At the rear of a plug-in rectifier, an insulating housing guides a shelf card onto contacts soldered to the main board; 100,000 are needed a year, and each is pushed at every plugging. Measured from the board's rear edge (x, rearward), the centre (y) and the case's underside (z), in mm, board and card are both 1.6 thick and centred at z 5.8, the card is 68 wide and stops at x 2.5, and the board has a keyway 2 wide and 8.5 deep at y 7.3 and, from y -36.5 to -47, a corner that reaches to x 5. The 0.38 thick contacts lie on both faces at y 12 and 17.5 (mains, 2.4 wide) and at -13 and -26.5 (output, 11.4), and on top at 26.5 and 32 (earth, 2.4, set 0.8 rearward) and at ±1.27 and ±3.81 (signals, 1), with roots 0.6 wider up to x 1.3 and tips at x 8.6, 1 off the board's faces; mains and signals need 6.4 of creepage, and the side walls offer stops at x -3.65 and 5.65 beyond y 42, above the board. The earthed steel case has its floor below z 0.91; its rear wall, from x 10.59, ends at z 11, or at 13.6 over mains, earth and output.

The housing insulates mains, stands beside warm contacts and has to hold small grooves to size, so it is moulded in PBT-GF30 V0. Slot and channels all run along x, and the mould opens that way without slides. Between ears and face the sides are shaped by the mould half that forms the face, as the ears bar the way toward the board. With the draft of the rest they would widen toward the face by 0.045 each and catch that half, so there they narrow toward the face by as much. This leaves a wall of 0.7 beside the funnel's mouth.

A funnel 70.4 x 4.4 leads the card into a slot 68.8 x 1.9. Each contact has a channel 0.3 wider than its blade at the root. Beside its start, grooves 0.06 narrower than the root grip the shoulders by 0.03 a side. The channels' draft takes 0.15 of this play by the blades' tips, and 0.16 by those of the earth blades, which reach further, so at least 0.14 is left. Channels only 0.2 wider would leave 0.05 or less, which is less than moulding and stamping can be trusted to hold, and a blade could jam and lose its pressure.

Mains and signal blades are 6.5 apart, but their roots only 5.9. A rib, 1.6 thick and 7.2 high at its root, therefore fills the board's keyway and stands at least 2.5 above and below the board, so the path has to climb over it. A split 3 deep in the upper lip lengthens the path at the face.

Two ears reach to y ±43.8 between the walls' stops with 0.6 of play. At unplugging they stop the housing after 0.35 and so limit the strain on the solder. Pushed forward at plugging, it meets the board's edge after 0.1, before the ears act.

The part in CadQuery (millimetres):

```python
"""Socket housing. The contacts are pressed into its channels from behind; the upper ones for mains and signals show in the funnel."""

import math

import cadquery as cq

SIDES = (1, -1)
WIDTH = 106
HEIGHT = 41
SHEET = 0.91
BOARD_Z = 5
BOARD_T = 1.6
EDGE_X = 307.5
MID_Z = BOARD_Z + BOARD_T / 2
KEYWAY_X = 299
KEYWAY_Y = 7.3
KEYWAY_W = 2
SOCKET_BACK, SOCKET_L, SOCKET_Y, SOCKET_ZS, SOCKET_DRAFT = 0.1, 10.4, 36, (SHEET + 0.1, 9.6), 0.5
MOUTH_Y, MOUTH_ZS, FUNNEL_L, SLOT_Y, SLOT_H = 35.2, (3.2, 7.6), 1.1, 34.4, 1.9
SLOT_X, CHANNEL_L, CHANNEL_H, CHANNEL_PLAY, RIB_L = 2, 9, 1.6, 0.3, 3
BARRIER_L, BARRIER_H = EDGE_X - KEYWAY_X - 0.3, 7.2
HOOD_Y, HOOD_TOP, HOOD_L, HOOD_GROOVES, HOOD_GROOVE, SPLIT_W = 8, 12.6, 5, (9.6, 11.4), 0.8, 2.2
RELIEF, RELIEF_PITCH = (7.2, 2), 14.5
EAR_XS, EAR_Y, EAR_ZS = (-3.4, 5.3), 43.8, (7.5, 9)  # caught between the side walls' stops
SKIRT_T, SKIRT_ZS = 1.4, {1: (SOCKET_ZS[0], EAR_ZS[1]), -1: (1.6, BOARD_Z - 0.2)}  # they close the gaps beside the socket
CONTACT_T = 0.38
CONTACT_ROOT = 1.3
SHOULDER = 0.3
BITE = 0.03
BEAMS = {"mains": (2.4, 1), "output": (11.4, 4), "signal": (1, 1)}  # width, fingers
MAINS_PITCH, SIGNAL_PITCH, EARTH_LEAD = 5.5, 2.54, 0.8
NEUTRAL_Y, EARTH_Y, OUTPUT_YS = 12, 26.5, (-26.5, -13)
CONTACTS = {"mains": [*[(0, NEUTRAL_Y + i * MAINS_PITCH, face) for i in (0, 1) for face in SIDES], *[(EARTH_LEAD, EARTH_Y + i * MAINS_PITCH, 1) for i in (0, 1)]],
            "output": [(0, y, face) for y in OUTPUT_YS for face in SIDES],
            "signal": [(0, (1.5 - i) * SIGNAL_PITCH, 1) for i in range(4)]}


def span(u0, u1, v0, v1):
    """Centre and size of a rectangle from its limits."""
    return ((u0 + u1) / 2, (v0 + v1) / 2), (abs(u1 - u0), abs(v1 - v0))


def drafted(x, length, center, size, taper=SOCKET_DRAFT):
    """A rectangular block along x that narrows away from its start."""
    inset = 2 * abs(length) * math.tan(math.radians(taper))
    return (
        cq.Workplane("YZ", origin=(x, 0, 0))
        .center(*center)
        .rect(*size)
        .workplane(offset=length)
        .rect(size[0] - inset, size[1] - inset)
        .loft()
    )


def socket_ears():
    """Ears and skirts, with the room behind them up to the socket's face."""
    right, left = [
        drafted(SOCKET_L, EAR_XS[0] - SOCKET_L, *span(side * (SOCKET_Y - 0.8), side * EAR_Y, *EAR_ZS)).union(
            drafted(SOCKET_L, EAR_XS[1] - SKIRT_T - SOCKET_L, *span(side * (SOCKET_Y - 0.8), side * EAR_Y, *SKIRT_ZS[side]))
        )
        for side in SIDES
    ]
    room = cq.Workplane("XY").box(SOCKET_L, WIDTH, HEIGHT, centered=(False, True, False)).translate((EAR_XS[1], 0, 0))
    return right.union(left).cut(room)


def socket_slot():
    """The card's slot and funnel, and the split in the upper lip between mains and signals."""
    throat = span(-SLOT_Y, SLOT_Y, MID_Z - SLOT_H / 2, MID_Z + SLOT_H / 2)
    mouth = span(-MOUTH_Y, MOUTH_Y, *MOUTH_ZS)
    funnel = (
        cq.Workplane("YZ", origin=(SOCKET_L - FUNNEL_L, 0, 0))
        .center(*throat[0])
        .rect(*throat[1])
        .workplane(offset=FUNNEL_L)
        .center(mouth[0][0] - throat[0][0], mouth[0][1] - throat[0][1])
        .rect(*mouth[1])
        .loft()
    )
    slot = drafted(SOCKET_L - FUNNEL_L, SLOT_X + FUNNEL_L - SOCKET_L, *throat)
    split = drafted(SOCKET_L, -RIB_L, *span(HOOD_Y - SPLIT_W, HOOD_Y, MID_Z, SOCKET_ZS[1] + 1), taper=6 * SOCKET_DRAFT)
    return funnel.union(slot).union(split)


socket = drafted(SOCKET_L, SOCKET_BACK - SOCKET_L, *span(-SOCKET_Y, SOCKET_Y, *SOCKET_ZS))
for i in range(-2, 3):
    socket = socket.cut(drafted(SOCKET_L, SOCKET_BACK - SOCKET_L, (i * RELIEF_PITCH, SOCKET_ZS[0]), RELIEF, taper=-SOCKET_DRAFT))
socket = socket.union(socket_ears())

socket = socket.union(drafted(SOCKET_L, -HOOD_L, *span(HOOD_Y, SOCKET_Y, EAR_ZS[1], HOOD_TOP)))
for side in SIDES:  # between ears and face the sides narrow toward the face, to let the mould half that forms the face go
    socket = socket.cut(drafted(SOCKET_L, EAR_XS[1] - SOCKET_L, *span(side * (SOCKET_Y - 0.1), side * WIDTH / 2, 0, HEIGHT)))
for z in HOOD_GROOVES:
    socket = socket.cut(drafted(SOCKET_L, -RIB_L, ((HOOD_Y + SOCKET_Y) / 2, z), (SOCKET_Y - HOOD_Y - 2 * HOOD_GROOVE, HOOD_GROOVE)))

# this rib fills the board's keyway, as a wall between mains and signals
socket = socket.union(drafted(SOCKET_BACK, -BARRIER_L, (KEYWAY_Y, MID_Z), (KEYWAY_W - 0.4, BARRIER_H), taper=4 * SOCKET_DRAFT))
socket = socket.cut(socket_slot())

for kind, places in CONTACTS.items():
    for lead, y, side in places:
        channel = drafted(
            SOCKET_BACK,
            SOCKET_L if side > 0 and kind != "output" else CHANNEL_L - SOCKET_BACK,
            (y, MID_Z + side * (BOARD_T + CHANNEL_H) / 2),
            (BEAMS[kind][0] + CHANNEL_PLAY, CHANNEL_H),
        )
        groove = drafted(  # grooves grip the shoulders
            SOCKET_BACK,
            lead + CONTACT_ROOT - SOCKET_BACK,
            (y, MID_Z + side * (BOARD_T + CONTACT_T) / 2),
            (BEAMS[kind][0] + 2 * (SHOULDER - BITE), CONTACT_T),
        )
        socket = socket.cut(channel).cut(groove)

result = socket
```
